Two uprights hang in front of an excavator's seat and stop a lever-working robot from being pushed backward. Heights are measured down from the knuckle bolt.
- An M8 knuckle bolt passes from side to side at 0, through a fork with a 22.4 mm gap. Tightened, it clamps the fork on the upright, and only this grip keeps the upright from swinging.
- A plug, 18 mm in diameter and 26 mm long, fills the top end. Its cross hole is 13 mm below that end.
- A fixed cross tube, 22.2 mm in diameter, meets the upright at 37 mm.
- A lower bar hangs on blocks with 22.4 mm bores, 32 mm high. Their middles must be settable from 76 to 216 mm in steps of 20 mm, with 8 mm pins from the front.
- The cushion's edge presses forward with 320 N at 45 mm.
- Dust and rain get into the cab.
- Yearly need: 40.

The fork, the blocks and the plug all fit a 22.2 mm tube with a 2 mm wall, so this is a sawn length of 6061-T6, drilled in a jig. The cross tube is welded on.

It is 249 mm long. The top ends 13 mm above the bolt, where the plug's hole lines up. The foot ends at 236 mm, 4 mm below a block in its lowest place. In its highest place a block still clears the cross tube by 12 mm.

The knuckle hole runs from side to side, near the neutral axis for a push from the cushion. That push gives 320 × 45 = 14.4 N m at the bolt, and about 574 mm³ there makes it 25 MPa. The bolt lies along this moment's axis, so the fork's grip must hold it. With friction of 0.2 acting about 6.5 mm from the bolt's axis on both sides, that takes 14,400 / (2 × 0.2 × 6.5) = 5.5 kN of clamping. A well-tightened M8 bolt gives that, and the plug backs the tube's wall against it. The eight holes for the lower bar run fore and aft and would weaken the tube more, but they all lie below the cushion's edge, where this moment has ended.

The part in build123d (millimetres):

```python
"""Front upright."""

import math
from build123d import *

X = Vector(1, 0, 0)
Y = Vector(0, 1, 0)
LOW = (Align.CENTER, Align.CENTER, Align.MIN)
DRILL_POINT = 140
TUBE, TUBE_WALL = 22.225, 2
PIN_HOLE = 8.2
HOLE_PITCH = 20
FRONT_TOP = 13
FRONT_DROP = 236
FRONT_HOLES = [76 + k * HOLE_PITCH for k in range(8)]


def facing(at, along, across=None):
    """A place at a point, with its z along a direction."""
    return Plane(at, x_dir=across, z_dir=along).location


def hole(at, along, d, depth, lead=0, point=False):
    """Cuts a round hole from a face: lead is the chamfer at its mouth, point leaves the drill's cone."""
    r = d / 2
    mouth = [(r + lead, 0), (r, lead)] if lead else [(r, 0)]
    tip = depth + (r / math.tan(math.radians(DRILL_POINT / 2)) if point else 0)
    half = Face(Wire.make_polygon([(a, 0, b) for a, b in [(0, 0), *mouth, (r, depth), (0, tip)]]))
    add(facing(at, along) * Solid.revolve(half, 360, Axis.Z), mode=Mode.SUBTRACT)


def through(at, along, d, length=80):
    """Cuts a round hole both ways from a point."""
    hole(Vector(at) - along * length / 2, along, d, length)


def pipe(d, wall, start, end):
    """Adds a length of round tube along z."""
    with Locations((0, 0, start)):
        Cylinder(d / 2, end - start, align=LOW)
        Cylinder(d / 2 - wall, end - start, align=LOW, mode=Mode.SUBTRACT)


with BuildPart() as upright:
    pipe(TUBE, TUBE_WALL, -FRONT_DROP, FRONT_TOP)
    through((0, 0, 0), X, PIN_HOLE)
    for drop in FRONT_HOLES:
        through((0, 0, -drop), Y, PIN_HOLE)

result = upright.part
```
